This is the upper shell of a mopping robot's slide-out water tank. Coordinates in mm from the robot's centre: x left, y rearward, z from the floor.

- Room: behind a wall at y 122.3, round a fan bulge of radius 38.5 at (−35, 113), under a roof at z 67.8, inside the body's radius of 175. Wall and bulge are measured at their foot, z 20; by the roof they lean 0.5 toward the tank.
- Base: ABS, same outline, meets the shell at z 15.
- Outlet, front, x 70, z 34: rubber seat with 8.5 mm neck; behind it a poppet, 7.3 across, and its spring, up to y 134.5.
- Filler plug: 10.6 mm bulb, 14 mm flange and a pull tab, on top at (−98, 133.5).
- Latch: slider 38.6 wide, z 33 to 65.3, front face at y 163.6. A finger pulls it down 3 against a 5 mm spring; its hook enters the roof. A 2.2 × 5 screw at (14, 161.2), with a 7 mm flange seated at z 65.3, stops it at the top.

With the base it should hold 250 ml and drain nearly empty. Yearly: 300,000.

The room behind the wall is a crescent with a bite taken out by the fan, and the shell follows it with about 1 mm of play. Walls are 2 mm.

Inside, some 6,100 mm² × 50 mm gives 300 ml. The latch's pocket costs about 20 ml, so roughly 275 ml lie above the joint, before the base adds its share.

ABS matches the base, so the two can be welded watertight. The shell is injection moulded, open below, with 0.55° of draft on its tall walls. One slide forms the latch's finger window, another the valve's seat.

The outlet sits at mid-height, so a pick-up pipe is moulded behind the front wall. It is open at z 15, so only the shallow layer in the base stays behind. Its walls also guide the poppet.

The latch runs in a pocket open at the top, with a peg that centres its spring and ends its travel. The filler plug lies in a recess, so it passes under the roof.

The part in build123d (millimetres):

```python
"""Tank."""

from functools import cache
from math import acos, atan2, cos, degrees, dist, radians, sin, sqrt
from build123d import *

DRAFT, DEEP = 1, 0.55  # degrees; tall walls take the smaller one
WALL = 2
SKIN = 1.8
KNEE, ROOT = 1, 0.5  # inside radii: where two walls meet (half the wall), and at the root of a rib or where a neighbour lies close
SMALL_PILOT = 1.85
REAR_R = 175
FAN = (-35, 113)
FAN_R = 34
TANK_SEAM_Z = 15
TANK_TOP = 67.3
TANK_FRONT = 123.2
TANK_WINDOW, TANK_WINDOW_Z = 39, (34, 59)
TANK_LATCH_Y, TANK_LATCH_TRAVEL, TANK_LATCH_SCREW = 163.6, 3, (14, 161.2)
FILLER, WATER_X, WATER_Z = (-98, 133.5), 70, 34


def polar(r, angle, about=(0, 0)):
    return about[0] + r * cos(radians(angle)), about[1] + r * sin(radians(angle))


def bearing_of(a, b):
    """The direction from a to b, in degrees."""
    return degrees(atan2(b[1] - a[1], b[0] - a[0]))


def rect(x0, x1, y0, y1, r=0):
    with BuildSketch() as sketch:
        with Locations(((x0 + x1) / 2, (y0 + y1) / 2)):
            RectangleRounded(abs(x1 - x0), abs(y1 - y0), r) if r else Rectangle(abs(x1 - x0), abs(y1 - y0))
    return sketch.sketch


def disc(d, *spots):
    with BuildSketch() as sketch:
        with Locations(*(spots or [(0, 0)])):
            Circle(d / 2)
    return sketch.sketch


def shape(*corners):
    """A closed outline. A corner (x, y, r) is rounded; a corner in a list, [x, y], is a point on an arc between its neighbours."""
    with BuildSketch() as sketch:
        with BuildLine():
            for before, here, after in zip(corners[-1:] + corners[:-1], corners, corners[1:] + corners[:1]):
                if isinstance(here, list):
                    ThreePointArc(before[:2], tuple(here), after[:2])
                elif not isinstance(after, list):
                    Line(here[:2], after[:2])
        make_face()
        for x, y, r in (c for c in corners if len(c) == 3):
            fillet(sketch.vertices().sort_by_distance((x, y, 0))[0], r)
    return sketch.sketch


def belt(*circles):
    """The outline that a belt would take round circles (x, y, r), listed anticlockwise."""
    normal = [bearing_of(a, b) - degrees(acos((a[2] - b[2]) / dist(a[:2], b[:2]))) for a, b in zip(circles, circles[1:] + circles[:1])]
    corners = []
    for k, circle in enumerate(circles):
        start, wrap = normal[k - 1], (normal[k] - normal[k - 1]) % 360
        corners += [polar(circle[2], start, circle), list(polar(circle[2], start + wrap / 2, circle)), polar(circle[2], start + wrap, circle)]
    return shape(*corners)


def slot(a, b, width):
    return belt((*a, width / 2), (*b, width / 2))


def prism(sketch, start, end, draft=DRAFT, on=Plane.XY):
    """The sketch, carried from start to end along the plane's normal. It narrows on the way by the draft; a negative draft widens it."""
    way, solids = (1 if end > start else -1), []
    for face in sketch.faces():
        solid = extrude(Pos(0, 0, start) * face, abs(end - start), dir=(0, 0, way), mode=Mode.PRIVATE).solid()
        if draft:
            sides = [f for f in solid.faces() if f.geom_type != GeomType.PLANE or abs(f.normal_at().Z) < 0.5]
            solid = solid.draft(sides, Plane((0, 0, start), z_dir=(0, 0, way)), draft)
        solids.append(solid.moved(on.location))
    return solids


def pad(sketch, start, end, draft=DRAFT, on=Plane.XY):
    add(prism(sketch, start, end, draft, on))


def turned(profile, *spots, on=Plane.XY):
    """The profile (radius, height), revolved about the plane's normal at each place."""
    solid = revolve(Plane.XZ * profile, Axis.Z, mode=Mode.PRIVATE).solid()
    return [solid.moved(on.location * Pos(*spot)) for spot in spots or [(0, 0)]]


def cut(*tools):
    add([solid for tool in tools for solid in tool], mode=Mode.SUBTRACT)


def join(*features):
    add([solid for feature in features for solid in feature])


def rounded(solids, r, where):
    """The solids, rounded along the edges whose middle (x, y, z) meets the condition."""
    return [solid.fillet(r, [edge for edge in solid.edges() if where(*edge.position_at(0.5))]) for solid in solids]


def level(*heights):
    """The condition for edges that lie at one of these heights."""
    return lambda x, y, z: any(abs(z - height) < 0.01 for height in heights)


def cupped(sketch, start, end, r=KNEE, draft=DRAFT, on=Plane.XY):
    """A prism that is rounded all round its far end."""
    return [solid.moved(on.location) for solid in rounded(prism(sketch, start, end, draft), r, level(end))]


def corners(piece, where=lambda x, y, z: True, inside=True):
    """The sharp inside (or outside) corners of a piece whose middle (x, y, z) meets the condition."""
    solid, normals = piece.solid(), {}
    for face in solid.faces():
        for edge in face.edges():
            if where(*edge.position_at(0.5)):
                normals.setdefault(edge, []).append(face.normal_at(edge.position_at(0.5)))
    return [edge for edge, n in normals.items() if n[0].get_angle(n[-1]) > 20 and solid.is_inside(edge.position_at(0.5) + 0.03 * (n[0] - n[-1])) == inside]


def bore(d, spots, start, end, on=Plane.XY):
    """Holes from core pins: the deep ones taper toward their end."""
    return prism(disc(d, *spots), start, end, DEEP if abs(end - start) > 4.6 else 0, on)


ALONG = Plane((0, 0, 0), x_dir=(1, 0, 0), z_dir=(0, -1, 0))  # sketches in x and z, carried along -y


def endwise(sketch, y0, y1, draft=DRAFT):
    """A sketch in x and z, carried from y0 to y1."""
    return prism(sketch, -y0, -y1, draft, ALONG)


TANK_CHANNEL_Z = 24
TANK_SHOULDER_Z = 65.3
VALVE_Y = TANK_FRONT + 0.3
PIPE_REAR = TANK_FRONT + 11


def crescent(inset, *knee):
    """The tank's plan, which wraps round the fan; knee: the radius of its corners."""
    r, y, notch = REAR_R - inset, TANK_FRONT + inset, FAN_R + 5.6 + inset
    tip, reach = sqrt(r ** 2 - (y + 2.2) ** 2), sqrt(notch ** 2 - (y - FAN[1]) ** 2)
    return shape((tip, y), (tip, y + 2.2), [0, r], (-tip, y + 2.2), (-tip, y), (FAN[0] - reach, y, *knee), [FAN[0], FAN[1] + notch], (FAN[0] + reach, y, *knee))


def tank_openings():
    """What the tank's two slides form: the latch's window, and the seat of the valve."""
    return endwise(rect(-TANK_WINDOW / 2, TANK_WINDOW / 2, *TANK_WINDOW_Z, 1.5), 210, 170.5, 0), turned(
        shape((0, -90), (5.3, -90), (5.3, -VALVE_Y - 0.7), (4, -VALVE_Y - 0.7), (3.8, -PIPE_REAR - 0.3), (0, -PIPE_REAR - 0.3)), (WATER_X, WATER_Z), on=ALONG)


def pipe_plan(grow):
    """Wide behind the valve's seat, then narrow, where the slide hollows its walls into a guide for the poppet."""
    side = [(5.2 + grow, TANK_FRONT + 2.1 - grow), (5.2 + grow, TANK_FRONT + 3.8 + grow / 3),
            (3.2 + grow, TANK_FRONT + 6.8 + grow / 3), (3.2 + grow, PIPE_REAR + 0.2 + grow)]
    return Pos(WATER_X, 0) * shape(*side, *[(-x, y) for x, y in side[::-1]])


def filler_recess(grow):
    """For the plug, its tab and a fingertip."""
    return disc(14.6 + 2 * grow, FILLER) + slot(FILLER, (FILLER[0] + 15, FILLER[1]), 9 + 2 * grow)


@cache
def make_tank():
    half = TANK_WINDOW / 2 + 0.5
    channel = lambda grow, r: shape((-half - grow, TANK_LATCH_Y - 0.5 - grow), (half + grow, TANK_LATCH_Y - 0.5 - grow),
                                    (half + grow, sqrt(r ** 2 - (half + grow) ** 2)), [0, r], (-half - grow, sqrt(r ** 2 - (half + grow) ** 2)))
    with BuildPart() as tank:
        pad(crescent(0), TANK_SEAM_Z, TANK_TOP, DEEP)
        cut(cupped(crescent(WALL, 2 * KNEE), TANK_SEAM_Z, TANK_TOP - WALL, draft=DEEP))
        pad(channel(SKIN, REAR_R - 1), TANK_TOP - 1, TANK_CHANNEL_Z - WALL, DEEP)
        fillet(corners(tank, lambda x, y, z: abs(x) < half + WALL + 1), KNEE)
        join(prism(disc(6.4, TANK_LATCH_SCREW), TANK_TOP - 1, TANK_SHOULDER_Z - 7),
             prism(disc(10.6, TANK_LATCH_SCREW), TANK_TOP - 1, TANK_SHOULDER_Z - 1.6), prism(filler_recess(1.5), TANK_TOP - 1, TANK_TOP - 4.4),
             prism(pipe_plan(SKIN) & rect(0, 100, TANK_FRONT + 1, 150), TANK_TOP - 1, TANK_SEAM_Z, DEEP))  # pick-up pipe
        cut(rounded(prism(channel(0, REAR_R - 2.2), TANK_TOP, TANK_CHANNEL_Z, DEEP), ROOT, lambda x, y, z: z < TANK_TOP - 1),
            rounded(prism(pipe_plan(0), TANK_SEAM_Z, TANK_TOP - WALL, DEEP), ROOT, lambda x, y, z: y > PIPE_REAR - 1 and z > TANK_SEAM_Z + 1),
            prism(disc(7.6, TANK_LATCH_SCREW), TANK_TOP, TANK_SHOULDER_Z, 0), bore(SMALL_PILOT, [TANK_LATCH_SCREW], TANK_SHOULDER_Z, TANK_SHOULDER_Z - 5.6),
            prism(filler_recess(0), TANK_TOP, TANK_TOP - 2.2, 0), bore(10, [FILLER], TANK_TOP, TANK_TOP - 5), *tank_openings())
        pad(disc(2.8, (0, TANK_LATCH_Y + 4.4)), TANK_CHANNEL_Z, TANK_WINDOW_Z[0] - 1 - TANK_LATCH_TRAVEL)  # guides the spring and stops the latch
    return tank.part


result = make_tank()
```
